Lower half of a toy quadcopter's body, 100,000 a year, for indoor and garden use. Datum: body centre, z up from the seam, x along each of four arms.

- Upper half: same rim, 12 mm radius round x 110, 14.4 mm wide at x 82. Screws from below: 1.7 x 6 at x 52.5 and 88; 1.4 x 8 at (99, ±6.6). Its 3.6 mm boss at x 52.5 reaches down to z -1.5, its pod posts to z -1.
- Drive carrier: slotted forks round (99, ±6.6), undersides at z -2.7. A 1.2 mm lug at x 88, underside z -1.5, is clamped between the halves by the screw there. Gears below reach z -5.9.
- Guard: root 1.9 mm thick under the seam, with an 8 x 2.7 tongue.
- Lens: 22 x 5.6 at x 69, flange underside z -3.2.
- Leg: top face z -10, 4.2 mm socket at x 40, 1.7 x 5 screw at x 32; 5 N upward at x 63.4.
- Battery bay, turned 45°: x -23.6 to 23.9, 32 wide; 2.4 mm door pins at x -21, z -8.2. Tray underside z 0.2, screws at (±9.5, ±18.5). The door's latch hooks out to x 24.5 at z -8.8.
- Switch and aerial, on the bay's axes: 1.5 mm knob out through the rim to y 29 at x 0, underside z -1.6, sliding 2 mm along x; 0.7 mm wire hanging through the belly at (3.6, -20.3).

The large mould has no side slides.

The shell has to locate everything before the upper half closes, and its mould can only open and shut. So each seat, post and window lies along z.

It is injection moulded in ABS with 1.1 mm walls, stiff enough for the arms and able to hold thread-forming screws. Two chamfered 3 mm posts in each pod enter the carrier's forks, and the pod screws run up through them. Ledges beside the posts carry the forks. Six small ribs on each arm rise 1.3 mm past the seam and keep the two rims in line.

A 4 mm peg enters each leg's socket and takes the side loads, so the leg's screw mainly pulls. A notch in each pod's rim is 2.0 mm deep for the guard's root and 2.8 mm for its tongue, 0.1 mm more than each. The bay has a frame of its own, which makes up for the skin cut away there. The door's pins drop into cradles that are open at the top.

CAD program (build123d, mm):

```python
"""Lower shell. The bay's frame is drafted outward below the skin and inward above it."""

import math
from functools import cache
from itertools import accumulate
from build123d import *

ARM = 110  # centre to rotor axis
TAIL = 45  # direction of the tail
WALL = 1.1
DRAFT = 1
FIT = 0.1  # play of a located moulding, a side
LEAD_IN = 0.35
POD_R, POD_CROWN_R, POD_KEEL_R = 12, 8.4, 11.2
CROWN = [(2, 12), (31, 10.1), (55, 7.3), (80, 5.2), (92, 5.3), (104, 6), (130, 6.1)]
KEEL = [(2, -9), (26, -8.7), (45, -7.2), (62, -5.6), (80, -5), (97, -6.5), (108, -6.8), (130, -6.8)]
PLAN = [((19.5, 19.5), (9.5, 9.5), (13, 13)), ((26, 14.8), (17, 5.6), (21, 8.4)), ((36, 11.6), (31, 3.6), (34, 5.4)),
        ((50, 9.3), (48, 2.6), (49, 4.4)), ((66, 7.8), (65, 2.2), (66, 4)), ((82, 7.2), (82, 2.2), (82, 4)),
        ((91, 7.8), (91.5, 3.2), (91, 5.4)), ((98, 9.6), (98.5, 4.8), (98, 8.2)), ((104, 11.3), (104.5, 7.1), (104, 10.4))]
FLANK = [(0, 0), (0.06, 0.45), (0.45, 0.82), (1, 1)]  # Bezier section of a flank from rim to edge: (inward, upward)
MODULE, PINION_TEETH, GEAR_TEETH = 0.3, 11, 66
CENTRES = MODULE * (PINION_TEETH + GEAR_TEETH) / 2
GEAR_Z = -5
MOTOR_Z = -1.9
MOTOR_X = ARM - CENTRES
SHAFT_HEAD_D = 3.4
CARRIER_Z = -1.5
CARRIER_FLOOR = 0.8
FORK_Z = MOTOR_Z - CARRIER_FLOOR
SHELL_SCREW = (1.7, 6)
POD_SCREW = (1.4, 8)
LEG_SCREW = (1.7, 5)
PILOT, CLEAR = 0.78, 0.2  # pilot hole as a share of d; play in a clearance hole
BOSS_D, WELL_D, WELL_Z = 3.6, 3.6, -2.6
ARM_SCREW_X, NECK_SCREW_X = 52.5, 88
POD_POST, POD_POST_D, POD_POST_TOP, POD_WELL_D, POD_WELL_Z = (99, 6.6), 3, -1, 2.9, -5  # two posts locate the carrier, and their screws shut the pod
CARRIER_LEDGE = (102.2, 7.7)  # bears the fork beyond the drive's centre of mass
LIP_RIBS = [(33, 12.3), (63, 8), (75, 7.3)]  # points of the rim where a rib of the lower shell enters the upper
TONGUE_W = 8
TONGUE_H = 2.7
FLANGE_H = 1.9
FLANGE_X = 3.6
LEG_SCREW_X = 32
PEG_X = 40
PEG_D = 4
PEG_L = 4
PAD_X = 31
PAD_L = 28
PAD_W = 8
LEG_GATE_X = 35  # the pad is relieved over the stub of the leg's gate
LENS_X = 69
LENS_L = 22
LENS_W = 5.6
LENS_Z = -3.2
BELLY, BAY_NOSE, BAY_TAIL, BAY_W, COAMING_Z = -10, -23.6, 23.9, 32, -2.5
HINGE_X = -21
HINGE_Z = -8.2
HINGE_D = 2.4
KNUCKLE_W = 4  # the door is full round, and meets its stop, only so far in from each pin
LEDGE = 1
ROOF_Z = 0.2
POST_X, POST_Y, POST_D = 9.5, 18.5, 3.8
SWITCH_Y = 22.6
KNOB = 1.5
KNOB_L = 4.2
SWITCH_TRAVEL = 2
AERIAL = (3.6, -20.3)
AERIAL_D = 0.7
ON = (Align.CENTER, Align.CENTER, Align.MIN)
BAY = Rot(0, 0, TAIL)


def polar(r, angle):
    return r * math.cos(math.radians(angle)), r * math.sin(math.radians(angle))


def level(z):
    return Plane.XY.offset(z)


def pin(d, root, tip, draft=DRAFT):
    """A boss or core pin on z, d across at its root and narrowing toward its tip."""
    way, length = math.copysign(1, tip - root), abs(tip - root)
    return Solid.make_cone(d / 2, d / 2 - length * math.tan(math.radians(draft)), length, Plane((0, 0, root), z_dir=(0, 0, way)))


def pilot(screw, mouth, floor):
    """The cored hole for a thread-forming screw."""
    return pin(PILOT * screw[0] + 0.05, mouth, floor, 0.6)


def rib(length, width, root, tip, draft=0.5):
    """A drafted block on z, length along x at its root."""
    lean = 2 * abs(tip - root) * math.tan(math.radians(draft))
    return Solid.make_loft([Wire.make_rect(length, width, level(root)), Wire.make_rect(length - lean, width - lean, level(tip))], ruled=True)


@cache
def meridian(rows):
    return Edge.make_spline([Vector(r, 0, z) for r, z in rows])


def height(rows, r):
    """The z of a dome or dish at radius r."""
    return meridian(tuple(rows)).closest_points(Edge.make_line((r, 0, -50), (r, 0, 50)))[0].Z


def flank(side, inset):
    """The hull's side round one arm, from waist to waist; side 1 is above the seam."""
    dome = CROWN if side > 0 else KEEL
    round_pod = [[(ARM + x, y) for x, y in (polar(r, a) for r in (POD_R, POD_CROWN_R, POD_KEEL_R))] for a in (90, 60, 30, 0)]
    half = [(Vector(*rim), Vector(*edges[side < 0], height(dome, math.hypot(*edges[side < 0])))) for rim, *edges in PLAN + round_pod]
    half = [[Vector(p.Y, p.X, p.Z) for p in pair] for pair in half[3:0:-1]] + half  # it runs on into the next arm, so the waist is smooth
    stations = [[Vector(p.X, -p.Y, p.Z) for p in pair] for pair in half] + half[-2::-1]
    run = [0, *accumulate((a + b - c - d).length / 2 for (a, b), (c, d) in zip(stations, stations[1:]))]

    def contour(t):
        inward, upward = (sum(math.comb(3, k) * t ** k * (1 - t) ** (3 - k) * p[i] for k, p in enumerate(FLANK)) for i in (0, 1))
        return [Vector(p.X + inward * (q.X - p.X), p.Y + inward * (q.Y - p.Y), upward * q.Z) for p, q in stations]

    rings = []
    for t in (-0.25, 0, 0.25, 0.5, 0.75, 1, 1.25):
        points = contour(t)
        along = [(b - a) / (b - a).length ** 2 + (c - b) / (c - b).length ** 2 for a, b, c in zip(points, points[1:], points[2:])]
        points = [p - u.cross(q - p).normalized() * side * inset for p, q, u in zip(points[1:], contour(t + 0.01)[1:], along)]
        rings.append(Wire([Edge.make_spline(points, parameters=run[1:-1])]))
    return Shell.make_loft(rings).face()


@cache
def skin(side, inset=0):
    """A quarter of the hull, above or below the seam: a shallow dome trimmed by the flank. With inset: what lies so far inside it."""
    dome, past = CROWN if side > 0 else KEEL, -0.5 * side * bool(inset)
    with BuildPart() as blank:
        with BuildSketch(Plane.XZ.rotated((0, 0, -45))):
            with BuildLine():
                top = Spline([(r, z - side * inset) for r, z in dome], tangents=[(1, 0), (1, 0)])
                Polyline(top @ 1, (dome[-1][0], past), (0, past), (0, (top @ 0).Y), top @ 0)
            make_face()
        revolve(axis=Axis.Z, revolution_arc=90)
    return min(blank.solid().split(flank(side, inset), keep=Keep.ALL), key=lambda s: s.volume)


def four_arms(quarter):
    """A whole shell from its quarter on +x, mirrored from arm to arm."""
    pair = [quarter, quarter.mirror(Plane.XZ.rotated((0, 0, 45)))]
    faces = [f for q in pair + [p.rotate(Axis.Z, 180) for p in pair] for f in q.faces()]
    on_cut = lambda f: f.geom_type == GeomType.PLANE and all(abs(abs(v.X) - abs(v.Y)) < 1e-3 for v in [*f.vertices(), f.center()]) and abs(f.normal_at().Z) < 1e-6
    return Solid(Shell([f for f in faces if not on_cut(f)]))


@cache
def lower_body(inset=0):
    """A quarter of the lower skin with the pad for its leg."""
    with BuildPart() as body:
        with BuildSketch(level(BELLY + inset)):
            with Locations((PAD_X, 0)):
                SlotOverall(PAD_L - 2 * inset, PAD_W - 2 * inset)
        extrude(amount=5, taper=-3)
        add(skin(-1, inset))
    return body.part


@cache
def lower_openings():
    """Screw wells, lens window and gear grille of one arm, all open downward."""
    with BuildPart() as cuts:
        with Locations((ARM_SCREW_X, 0), (NECK_SCREW_X, 0)):
            add(pin(WELL_D, WELL_Z, -8, -DRAFT))
        with Locations(POD_POST, (POD_POST[0], -POD_POST[1])):
            add(pin(POD_WELL_D, POD_WELL_Z, -8, -DRAFT))
        with BuildSketch(level(LENS_Z + 0.5)):
            with Locations((LENS_X, 0)):
                SlotOverall(LENS_L + 2 * FIT, LENS_W + 2 * FIT)
        extrude(amount=-5, taper=-DRAFT)
        with BuildSketch(level(GEAR_Z + 0.3)):
            with Locations((ARM, 0)):
                Circle(8.6)
                Circle(4, mode=Mode.SUBTRACT)
                with PolarLocations(6, 5, 180):
                    Rectangle(8, 2.2, mode=Mode.SUBTRACT)
                Circle(SHAFT_HEAD_D / 2 + 0.7)
            with Locations((MOTOR_X, 0)):
                Circle(4.3, mode=Mode.SUBTRACT)
                Circle(2.7)
        extrude(amount=-3)
    return cuts.part


def guard_notch():
    """Takes the guard's flange and, deeper, its tongue."""
    flange = Pos(ARM + FLANGE_X - FIT + POD_R / 2, 0) * rib(POD_R, 2 * POD_R + 2, -FLANGE_H - FIT, 1, -DRAFT)
    return flange + Pos(ARM + POD_R - 1, 0) * rib(4, TONGUE_W + 2 * FIT, -TONGUE_H - FIT, 0, -DRAFT)


def lip_rib():
    """A rib on the wall of the lower shell (y = 0 is the rim), whose tip enters the upper shell."""
    edge = -WALL - 1.5 * FIT
    outline = [(0, -7), (0, 0), (edge, 0), (edge - 0.5, 1.3), (edge - 1.4, 1.3), (edge - 1.6, -7)]
    return Solid.make_loft([Wire.make_polygon([(side * (0.5 - z / 100), y, z) for y, z in outline]) for side in (-1, 1)], ruled=True)


@cache
def lower_quarter():
    """A quarter of the lower shell with its fittings and holes, before the bay is added."""
    post = BAY * Pos(POST_X, -POST_Y)
    post_x, post_y = POD_POST
    with BuildPart() as fittings:
        with Locations([(x, y) for x, y in LIP_RIBS]):
            add(lip_rib())
        with Locations(POD_POST):
            add([pin(POD_WELL_D + 1.8, POD_WELL_Z + WALL, -8, -DRAFT), pin(POD_POST_D, POD_POST_TOP - LEAD_IN, POD_WELL_Z, -DRAFT),
                 pin(POD_POST_D, POD_POST_TOP - LEAD_IN, POD_POST_TOP, 40)])
        with Locations((post_x, post_y + 2.5), Pos(*CARRIER_LEDGE) * Pos(0, 1.5)):
            add(rib(1, 3, FORK_Z, -8, -0.6))
        mirror(about=Plane.XZ)
        for x, top in ((ARM_SCREW_X, 0), (NECK_SCREW_X, CARRIER_Z)):
            with Locations((x, 0)):
                add(pin(WELL_D + 2, top, -9, -DRAFT))
        with BuildSketch(level(LENS_Z)):
            with Locations((LENS_X, 0)):
                SlotOverall(LENS_L + 2.2, LENS_W + 2.2)
        extrude(amount=-4, taper=-DRAFT)
        with Locations((LEG_SCREW_X, 0)):
            add(pin(BOSS_D, BELLY + 4.5, BELLY, -DRAFT))
        with Locations(post):
            add(pin(POST_D, ROOF_Z, BELLY, -0.5))
        add(lower_body(WALL / 2) + Box(2 * ARM, 2 * ARM, 3, align=ON, mode=Mode.PRIVATE), mode=Mode.INTERSECT)
    with BuildPart() as holes:
        with Locations((ARM_SCREW_X, 0), (NECK_SCREW_X, 0)):
            Cylinder((SHELL_SCREW[0] + CLEAR) / 2, 6)
        with Locations(POD_POST, (post_x, -post_y)):
            add(pin(POD_SCREW[0] + CLEAR, POD_WELL_Z - FIT, 0, -0.6))
        with Locations((ARM_SCREW_X, 0)):
            add(pin(BOSS_D + 2 * FIT, CARRIER_Z, 1, -3))
        with Locations((LEG_SCREW_X, 0, BELLY)):
            Cylinder(PILOT * LEG_SCREW[0] / 2, 10)
        with Locations((LEG_GATE_X, 0)):
            add(rib(2.6, 3.6, BELLY - 0.2, BELLY + 0.2, 5))
        with Locations((PEG_X, 0)):
            add(pin(PEG_D - 1.9, BELLY + 2, BELLY - PEG_L + 1))
        with Locations(post):
            add(pilot(SHELL_SCREW, ROOF_Z, -5.5))
        add([guard_notch(), lower_openings()])
    with BuildPart() as shell:
        add(lower_body())
        add(lower_body(WALL), mode=Mode.SUBTRACT)
        add([fittings.part, Pos(PEG_X, 0) * pin(PEG_D, BELLY, BELLY - PEG_L)])
        add(holes.part, mode=Mode.SUBTRACT)
    return shell.solid()


BAY_L, BAY_X = BAY_TAIL + LEDGE - BAY_NOSE, (BAY_NOSE + BAY_TAIL + LEDGE) / 2


@cache
def bay_openings():
    """The battery bay with the latch's ledge, the cradles for the door's pins, the notch for the switch and the funnel for the aerial."""
    with BuildPart() as bay:
        with Locations((BAY_X - LEDGE / 2, 0)):
            add(rib(BAY_L - LEDGE, BAY_W, BELLY, BELLY + 2, -0.6))
        with Locations((BAY_X, 0)):
            add(rib(BAY_L + 0.1, BAY_W + 0.1, BELLY + WALL, -0.2, -0.6))
        with Locations((HINGE_X, 0)):
            add(rib(HINGE_D + 2 * FIT, BAY_W + 3.2, HINGE_Z - HINGE_D / 2 - FIT, -0.2, -DRAFT))
        with Locations((BAY_NOSE, 0)):
            add(rib(0.6, BAY_W - 2 * KNUCKLE_W, BELLY, -0.2, -0.6))
        with Locations((0, SWITCH_Y + KNOB_L + 0.5)):
            add(rib(KNOB + SWITCH_TRAVEL + 0.6, 4, -KNOB - 0.4, 1, -DRAFT))
        with Locations(AERIAL):
            add(pin(2 * AERIAL_D, BELLY + 0.6, -5.5, -12))
    return BAY * bay.part


with BuildSketch() as outline:
    with Locations(BAY * Pos(BAY_X, 0)):
        RectangleRounded(BAY_L + 2 * WALL + 0.1, BAY_W + 2 * WALL + 0.1, 1.2)
with BuildPart() as box:
    extrude(Pos(0, 0, BELLY) * outline.sketch, COAMING_Z - BELLY, taper=-0.6)
    add(four_arms(lower_body(WALL / 2)), mode=Mode.SUBTRACT)
with BuildPart() as coaming:
    extrude(Pos(0, 0, COAMING_Z) * outline.sketch, BELLY - COAMING_Z, taper=-0.6)
    add(four_arms(lower_body(WALL / 4)), mode=Mode.INTERSECT)
with BuildPart() as shell:
    add(four_arms(lower_quarter()))
    add(box.part)
    add(coaming.part)
    add(bay_openings(), mode=Mode.SUBTRACT)

result = shell.part
```
